A 2.6 kg fan stands on this plate inside a flat ceiling box, and the plate also sends the fan's air to the box's two ends. The datum is the fan's axis on the plate's underside, x lengthwise. Four posts take M6 screws at x ±320, y ±240. The motor has four M5 threads on a 90 mm circle, at 45 degrees to the axes. A tube 100 mm wide runs across underneath, from y -275 to 275, to carry the motor's load outwards. The lid is 131 mm above, and the plate must pass an opening 564 mm wide. Under the lid, a stiffening channel runs across above each end of the plate, from x 281 to 385 and from -281 to -385, and its legs hang down to 30 mm below the lid. Two 5.7 mm cables leave the motor towards negative x and need tying down. Running speed is 25 Hz, 30 Hz at most. One goes into each of 3,000 units a year.

The plate needs stiffness along x, between the posts, and free ends for the air. I fold a tray from 1.5 mm 5052 aluminium, 676 x 556 mm, with 80 mm sides along its length and only 25 mm at the ends. That leaves 76 mm of height for the air to go out over each end, below the legs of the lid's channels.

The sides work as beams, each with half the fan at mid-span. Counting the upstand alone over 640 mm, 80 mm gives about 125 Hz. At 25 mm it would be 22 Hz, close to running speed. These figures are for the sides alone. The floor, the tube and the posts give too, and bring the fan's first mode down to about 39 Hz, only 30% above the top speed of 30 Hz.

The floor has 6.6 mm holes for the posts, 5.5 mm holes for the motor and twelve 3.3 mm holes to rivet the tube on. Four pairs of 4 mm holes take cable ties, two for each cable, outside the wheel. The corners have reliefs, so the tray folds without welding.

CAD program (OpenSCAD, mm):

```openscad
// Centre baffle.

$fn = 96;

SHEET = 1.5;
SEAM = 0.2;
RELIEF = 1;
RIVET_HOLE = 3.3;
CLEAR_M5 = 5.5;
CLEAR_M6 = 6.6;
BAFFLE_L = 676;
BAFFLE_W = 556;
BAFFLE_SIDE = 80;
BAFFLE_END = 25;
BEAM_RIVET_X = 40;
BEAM_RIVET_Y = [110, 190, 265];
POST_AT = [320, 240];
TIE_X = [-170, -275];  // outside the wheel
TIE_SLANT = [9, -33];
TIE_HOLES = 9;
TIE_D = 4;
STATOR_PCD = 90;
LEAD_X = -70;
LEAD_Y = 15;
EPS = 0.01;

function corners(x, y) = [[x, y], [-x, y], [-x, -y], [x, -y]];

function bolt_circle(d) = corners(d / 2 * cos(45), d / 2 * sin(45));

function arc(centre, r, from, to, steps = $fn / 4) =
    [for (i = [0 : steps])
        let (a = from + (to - from) * i / steps)
        centre + r * [cos(a), sin(a)]];

BEAM_RIVETS = [for (y = BEAM_RIVET_Y) each corners(BEAM_RIVET_X, y)];

// Section of two facing walls of a tray, each with a bend into the floor.
module walls(width, height, t = SHEET) {
    x = width / 2;
    bend = [x - 2 * t, 2 * t];
    for (side = [0, 1])
        mirror([side, 0])
            polygon(concat(
                [[x - 2 * t - RELIEF, 0]],
                arc(bend, 2 * t, -90, 0),
                [[x, height], [x - t, height]],
                arc(bend, t, 0, -90),
                [[x - 2 * t - RELIEF, t]]
            ));
}

// Joins the walls by a floor, with a relief at each corner.
module tray_floor(length, width, t = SHEET) {
    difference() {
        union() {
            children();
            translate([0, 0, t / 2])
                cube([length - 4 * t - 2 * RELIEF + 2 * EPS,
                      width - 4 * t - 2 * RELIEF + 2 * EPS, t], center = true);
        }
        for (at = corners(length / 2, width / 2))
            translate(at)
                cube(2 * (2 * t + RELIEF), center = true);
    }
}

// Upright holes through the floor.
module pierce(places, d) {
    for (at = places)
        translate([at[0], at[1], -1])
            cylinder(d = d, h = SHEET + 2);
}

difference() {
    tray_floor(BAFFLE_L, BAFFLE_W) {
        rotate([90, 0, 0])
            linear_extrude(BAFFLE_W - 2 * (SHEET + SEAM), center = true)
                walls(BAFFLE_L, BAFFLE_END);
        rotate([90, 0, 90])
            linear_extrude(BAFFLE_L - 2 * (SHEET + SEAM), center = true)
                walls(BAFFLE_W, BAFFLE_SIDE);
    }
    pierce(corners(POST_AT[0], POST_AT[1]), CLEAR_M6);
    pierce(bolt_circle(STATOR_PCD), CLEAR_M5);
    pierce(BEAM_RIVETS, RIVET_HOLE);
    // cable ties
    for (i = [0, 1])
        translate([LEAD_X, [-LEAD_Y, LEAD_Y][i]])
            rotate(TIE_SLANT[i])
                pierce([for (x = TIE_X, side = [-1, 1])
                    [(x - LEAD_X) / cos(TIE_SLANT[i]), side * TIE_HOLES / 2]], TIE_D);
}
```
